Datum: centre of the top rim; x right, y back, z up.

- Lower shell of a hinged wafer box; 20,000 a year. Stands on a bench without rocking.
- Lid rim, 120 mm square, meets it at z 0. The lid's lip, 117 mm square outside, reaches z -1.8.
- Hinge axis y 64.5, z 0. The lid brings a two-cheek eye at x -37.5 (6 mm over the cheeks, 4.4 mm bore) and, at x 37.5, two sprung 5 mm balls, centres 8.0 mm apart. They snap in and stay sprung.
- Lid's catch tongue at x 0: face at y -61.4, barb 1.2 mm inward at z -3.7. It must hold when this shell is gripped.
- Lid's thumb tab spans x -34 to -6.5.
- A springy block, 116 mm square, is gripped from z -20.5 to -2.2; a 2 mm pad lies below it.
- Floor load 10 N; -20 to 60 °C.

The small snap features and the volume point to injection-moulded ABS, with 2 mm walls below the rebate and 1 degree of draft. The draft narrows the room from 115.9 mm just below the rebate to 115.3 mm at the block's foot, which grips the block.

The floor is 2 mm thick over a 0.5 mm recess. Under 10 N it bows about 0.3 mm, so the shell still stands on its outer rim.

The rebate is 2 mm deep, so the rims meet before the lip bottoms. It leaves the lip 0.2 mm of play, but 0.5 mm at the front. There the wall springs in to help the catch close, then rests on the lip. The ridge overlaps the barb by 1.0 mm, so a grip leaves half of it.

An eye at x 37.5 takes the lid's balls. Two balls at x -37.5 are moulded 0.18 mm too close on each side, which removes play. Their stalks are 2 mm thick at the root and tapered to even out the strain. The thumb tab sits right of centre, beside the lid's.

The part in CadQuery (millimetres):

```python
"""Base."""

from math import radians, sqrt, tan
import cadquery as cq

side = 120
base_h = 25
base_wall = 2
lid_wall = 2.5  # stiff against the foam's push
floor_t = 2.5  # the lid's top, and the base's floor with its recess
draft = 1
corner_r = 2.5
edge_r = 1
inner_r = 1.5
floor_r = 0.6
sunk = 0.3  # how far lugs, ridge and tongue reach into the wall
foot_w = 2.5  # the base stands on a rim, and doesn't rock when the stack bows its floor
foot_h = 0.5
lip_w = 1
lip_h = 1.8
lip_play = 0.2
front_play = 0.5  # the front wall springs in so far, then the lip backs it and a grip can't free the catch
lip_draft = 2
tab_from = 6.5
tab_to = 34
tab_peak = 9
tab_reach = 8.5
tab_r = 2.5
tab_t = 2
hinge_x = 37.5
hinge_back = 4.5
ball_r = 2.5
eye_w = 6
eye_r = 3.3
cheek_t = 2  # the eye is two cheeks, which spring as the balls do
eye_edge = 0.7  # spreads the balls as the hinge is snapped together
eye_bore = 4.4
ball_seat = 0.4  # how deep a ball sits in the bore, up to its flat
ball_preload = 0.18  # about 2.7 N on each seat, whose friction holds the lid part open
base_stalk_t = 2  # at the root
stalk_taper = 3  # evens out the strain along a stalk
stalk_h = 3.8
stalk_r = 0.6
stalk_out = 0.3  # a ball's stalk stands aside for the eye to pass
ridge_w = 11
tooth_h = 1.3  # ridge and barb, before their crests are rounded
crest_r = 0.4
lead_in = 30
hold_angle = 40  # opens with 12 to 17 N at the tabs; a full stack pushes here with 3 to 5
front = -side / 2
hinge_y = side / 2 + hinge_back
ball_x = eye_w / 2 + sqrt(ball_r**2 - (eye_bore / 2) ** 2) - ball_preload
cheek_x = (eye_w - cheek_t) / 2
ridge_drop = tooth_h / tan(radians(lead_in))


def make_stalk(thickness, length):
    """Springy blade from the rear wall out to the hinge axis, which is x."""
    root = -length - sunk
    tip = thickness / 2 + root * tan(radians(stalk_taper))
    side_view = (
        cq.Workplane("YZ")
        .polyline([(root, 0), (root, -stalk_h), (stalk_r + sunk - length, -stalk_h), (0, stalk_r - ball_r), (0, 0)])
        .close()
        .extrude(thickness, both=True)
    )
    return (
        cq.Workplane("XY")
        .polyline([(-thickness / 2, root), (thickness / 2, root), (tip, 0), (-tip, 0)])
        .close()
        .extrude(-stalk_h, taper=draft / 2)
        .intersect(side_view)
    )


def make_eye(stalk_t, stalk_l):
    """Two bored cheeks, each on its stalk."""
    return (
        cq.Workplane("YZ", origin=(cheek_x - cheek_t / 2, 0, 0))
        .circle(eye_r)
        .extrude(cheek_t)
        .faces(">X")
        .edges()
        .fillet(eye_edge)
        .union(make_stalk(stalk_t, stalk_l).translate((cheek_x, 0, 0)))
        .cut(cq.Workplane("YZ").circle(eye_bore / 2).extrude(eye_w))
        .mirror("YZ", union=True)
    )


def make_balls(stalk_t, stalk_l):
    """Two balls on stalks, their flats facing each other."""
    flat_x = eye_w / 2 - ball_seat - ball_preload
    return (
        cq.Workplane("YZ", origin=(ball_x, 0, 0))
        .sphere(ball_r)
        .union(make_stalk(stalk_t, stalk_l).translate((ball_x + stalk_out, 0, 0)))
        .cut(cq.Workplane("YZ", origin=(flat_x, 0, 0)).rect(4 * ball_r, 4 * ball_r).extrude(-ball_r))
        .mirror("YZ", union=True)
    )


def make_hollow(height, wall):
    """The room inside a shell, from the rim down."""
    room = side - 2 * wall
    return (
        cq.Workplane("XY")
        .placeSketch(cq.Sketch().rect(room, room).vertices().fillet(inner_r))
        .extrude(floor_t - height, taper=draft)
        .faces("<Z")
        .edges()
        .fillet(floor_r)
    )


def make_shell(height, wall, stalk_t):
    """Tray with thumb tab and hinge halves, open side up, its rim in z = 0."""
    tab = (
        cq.Sketch()
        .polygon([
            (tab_from, front + sunk),
            (tab_from, front),
            (tab_peak, front - tab_reach),
            (tab_to, front),
            (tab_to, front + sunk),
            (tab_from, front + sunk),
        ])
        .vertices("<Y")
        .fillet(tab_r)
    )
    # the upright edges where the stalks meet the rear wall
    roots = cq.selectors.BoxSelector(
        (-side / 2, side / 2 - sunk, -0.6 * stalk_h),
        (side / 2, side / 2 + sunk, -0.4 * stalk_h),
    )
    return (
        cq.Workplane("XY")
        .placeSketch(cq.Sketch().rect(side, side).vertices().fillet(corner_r))
        .extrude(-height, taper=draft)
        .faces("<Z")
        .edges()
        .fillet(edge_r)
        .union(cq.Workplane("XY").placeSketch(tab).extrude(-tab_t, taper=draft))
        .union(make_eye(stalk_t, hinge_back).translate((hinge_x, hinge_y, 0)))
        .union(make_balls(stalk_t, hinge_back).translate((-hinge_x, hinge_y, 0)))
        .edges(roots)
        .fillet(stalk_r)
        .cut(make_hollow(height, wall))
    )


def make_tooth(width):
    """Ridge or barb: its crest points to -y, its lead-in faces up and its holding face down."""
    rise = tooth_h + sunk
    profile = (
        cq.Sketch()
        .polygon([
            (0, 0),
            (rise, -rise / tan(radians(hold_angle))),
            (rise, ridge_drop),
            (tooth_h, ridge_drop),
            (0, 0),
        ])
        .vertices("<X")
        .fillet(crest_r)
    )
    return cq.Workplane("YZ").placeSketch(profile).extrude(width / 2, both=True)


rebate = side - 2 * (lid_wall - lip_w - lip_play)
longer = front_play - lip_play
rebate_cut = (
    cq.Workplane("XY", origin=(0, -longer / 2, 0))
    .placeSketch(cq.Sketch().rect(rebate, rebate + longer).vertices().fillet(inner_r))
    .extrude(-lip_h - lip_play, taper=lip_draft)
)

# recess inside the standing rim
recess = (
    cq.Workplane("XY", origin=(0, 0, -base_h))
    .placeSketch(cq.Sketch().rect(side - 2 * foot_w, side - 2 * foot_w).vertices().fillet(inner_r))
    .extrude(foot_h, taper=45)
)

result = (
    make_shell(base_h, base_wall, base_stalk_t)
    .cut(rebate_cut)
    .cut(recess)
    .union(make_tooth(ridge_w).translate((0, front - tooth_h, -ridge_drop)))
)
```
